- Carries the motor that turns a training arm's base through a toothed belt, and sets the belt's tension.
- Datum: motor axis, with X toward the driven pulley's axis, 49.7 mm away.
- Motor: 60 mm across, 0.55 kg, hanging below; pilot 25 mm and 2 mm high; four M4 threads on a 42 mm circle, at 45° to X.
- Four standoffs, 8 mm hexagons with M4 threads, end on the plate at (-4, ±40) and (24, ±48).
- The motor must move 3 mm toward the driven pulley to fit the belt, and 1.5 mm away to tension it.
- A 20 mm cable tube on the driven axis ends at the plate's level and must stay clear.
- A round wall, 172 mm inside and centred on the driven axis, surrounds the plate. The driven pulley, 46 mm across its flanges, turns 1.5 mm above the plate's top.
- Motor torque: up to 1.1 N m at peak, on a pulley of 14.3 mm pitch radius.
- Dry, enclosed. 20 a year.

At peak the belt's tight strand pulls with 1.1 N m / 14.3 mm = 77 N more than the slack one. With 20 N left in the slack strand to keep it taut, the two pull the motor with 97 + 20 = 117 N, so a flat plate is enough. It is 4 mm 6061, laser cut, with only the 25 mm pilot hole bored to size, since that hole alone places the motor.

Four slots, 4.5 mm wide and with 4.5 mm between end centres, run along X. They are offset by 0.75 mm, which gives the 3 mm of slack and 1.5 mm of take-up without any separate tensioner.

The outline widens from the motor toward the outer standoffs, to about 111 mm over a length of 64 mm. At least 4 mm of metal stays beside each slot, and the corners have a 5 mm radius. The edge toward the driven axis stops at X = 32. With the plate pushed fully in, that still leaves 4.7 mm to the cable tube. The corners behind the motor are cut back for the round wall, and clear it by 1.1 mm with the plate pulled fully out.

CAD program (build123d, mm):

```python
"""Waist motor plate."""

import math
from collections import namedtuple
from build123d import *

FLIP = Rot(180, 0, 0)


def polar(r, angle, centre=(0, 0)):
    return (centre[0] + r * math.cos(math.radians(angle)), centre[1] + r * math.sin(math.radians(angle)))


def bolt_circle(d, count, first=0, centre=(0, 0)):
    return [polar(d / 2, first + 360 * k / count, centre) for k in range(count)]


def grid(xs, ys, centre=(0, 0)):
    return [(centre[0] + x, centre[1] + y) for x in xs for y in ys]


def on_top(points, z):
    """Places on a face that looks along +Z."""
    return [Pos(x, y, z) for x, y in points]


def under(points, z):
    """Places on a face that looks along -Z."""
    return [Pos(x, y, z) * FLIP for x, y in points]


CLEAR = {2.5: 2.9, 3: 3.4, 4: 4.5, 5: 5.5, 6: 6.6}
LEAD_IN = 0.5
Bolts = namedtuple("Bolts", "circle count m first")
Motor = namedtuple("Motor", "d length pilot_d shaft_d bolts square socket")  # socket: its angle round the case
WAIST_MOTOR = Motor(60, 48, 25, 8, Bolts(42, 4, 4, 45), False, 30)


def bolts(pattern, centre=(0, 0)):
    return bolt_circle(pattern.circle, pattern.count, pattern.first, centre)


MOTOR_PLATE_T, SLOT_SLACK, SLOT_TAUT, PLATE_R = 4, 3, 1.5, 5  # a plate slides in until the belt passes the pulley's rim, and out to tension it
WAIST_POSTS = grid([-4], [-40, 40]) + grid([24], [-48, 48])  # from the motor's axis, X toward the driven pulley
WAIST_PLATE = [(-32, 18), (-11, 47), (32, 57)]  # half of the outline


def rod(d, z0, z1, at=((0, 0),), mode=Mode.ADD):
    with Locations(*on_top(at, min(z0, z1))):
        Cylinder(d / 2, abs(z1 - z0), align=(Align.CENTER, Align.CENTER, Align.MIN), mode=mode)


def bore(d, z0, z1, at=((0, 0),)):
    rod(d, z0, z1, at, Mode.SUBTRACT)


def slab(sketch, z0, z1, mode=Mode.ADD):
    extrude(Pos(0, 0, z0) * sketch, z1 - z0, dir=(0, 0, 1), mode=mode)


def pocket(sketch, z0, z1):
    slab(sketch, z0, z1, Mode.SUBTRACT)


def holes(places, d, depth):
    with Locations(*places):
        Cylinder(d / 2, depth, align=(Align.CENTER, Align.CENTER, Align.MAX), mode=Mode.SUBTRACT)


def lead_ins(places, d, size=LEAD_IN):
    with Locations(*places):
        Cone(d / 2, d / 2 + size, size, align=(Align.CENTER, Align.CENTER, Align.MAX), mode=Mode.SUBTRACT)


def seats(places, d, depth):
    holes(places, d, depth)
    lead_ins(places, d)


CENTRE = [(0, 0)]


def plate_outline(half):
    with BuildSketch() as s:
        Polygon(*half, *[(x, -y) for x, y in reversed(half)], align=None)
        fillet(s.vertices(), PLATE_R)
    return s.sketch


def plate_slots(posts):
    with BuildSketch() as s:
        with Locations(*[(x + (SLOT_TAUT - SLOT_SLACK) / 2, y) for x, y in posts]):
            SlotCenterToCenter(SLOT_SLACK + SLOT_TAUT, CLEAR[4])
    return s.sketch


half = WAIST_PLATE
motor = WAIST_MOTOR
posts = WAIST_POSTS
threads = ()

with BuildPart() as p:
    slab(plate_outline(half), 0, MOTOR_PLATE_T)
    seats(under(CENTRE, 0), motor.pilot_d, MOTOR_PLATE_T)
    bore(CLEAR[motor.bolts.m], 0, MOTOR_PLATE_T, bolts(motor.bolts))
    pocket(plate_slots(posts), 0, MOTOR_PLATE_T)
    if threads:
        bore(4, 0, MOTOR_PLATE_T, threads)

result = p.part
```
